A crane's outer boom lies beside its elbow, not in line with it, and a welded bracket joins the two. This part is the bracket's upper plate. Positions are along the boom from the elbow pin, then sideways from the crane's middle plane, right positive. All that it rests on ends at one level. Two cheeks run from 120 to 520, with outer faces at ±180. A 20 mm cross wall stands from 520 to 540. A 20 mm brace lies just outside the line from (542, −180) to (1500, 359). The boom's flat side is at 359, and ends less than 1 mm above this plate's top. A similar plate lies 145 mm below, middle to middle. Together they pass 260 kNm, about the elbow pin's axis, from boom to cheeks. Four a year are built, and they work outdoors.

What bends the boom twists the bracket, so I want a closed box: this plate, the lower one, the cross wall and the brace. At the cheek's outer face the box is about 670 mm long and 145 high. The shear flow is 260 kNm/(2 × 670 × 145 mm), some 1340 N/mm, or 67 MPa in 20 mm of S355.

The outline follows the load. Along the boom the plate is 1020 mm long, from 505 to 1525, so the weld there is long. It narrows along the brace toward the cheeks, and covers both of them from 140 mm ahead of the pin. On the other side a slanted edge from (320, 188) to (505, 359) fills the inner corner, where a square notch would start a crack. The edge turns by 43° at (320, 188), beside the cheek's weld, and a crack could start at a sharp corner there too, so that corner has a radius of 50 mm.

The welded edges leave ledges: the plate stands 8 mm over the cheeks and 15 past the cross wall, and stops partway across the brace, 7 mm short of its outer face. Fillets alone won't do. On the brace's ledge a fillet has a throat of 5 mm, in which 1340 N/mm makes some 270 MPa, and about 240 is allowed; at the boom there is no ledge at all. So the joints are bevelled and welded right through: cheeks, cross wall and brace along their upper edges, and this plate along the boom. It is flat, so the laser cuts the outline; the bevel, which isn't drawn, comes after.

The part in CadQuery (millimetres):

```python
"""Knuckle top. In plan: along the boom and to its right."""

import cadquery as cq

CHEEK_X = 150
CHEEK_T = 30
KNUCKLE_S0 = 520
KNUCKLE_S1 = 1500
KNUCKLE_T = 20
OUTER_X = 540
DOUBLER_T = 15
HEX_HALF = 166

CHEEK_OUT, KNUCKLE_X = CHEEK_X + CHEEK_T, OUTER_X - HEX_HALF - DOUBLER_T
t = KNUCKLE_T

result = (
    cq.Workplane("XY")
    .polyline([
        (140, -CHEEK_OUT - 8),
        (KNUCKLE_S0 + 35, -CHEEK_OUT - 8),
        (KNUCKLE_S1 + 25, KNUCKLE_X),
        (KNUCKLE_S0 - 15, KNUCKLE_X),
        (320, CHEEK_OUT + 8),
        (140, CHEEK_OUT + 8),
    ])
    .close()
    .extrude(t)
    .edges(cq.selectors.NearestToPointSelector((320, CHEEK_OUT + 8, t / 2)))
    .fillet(50)
)
```
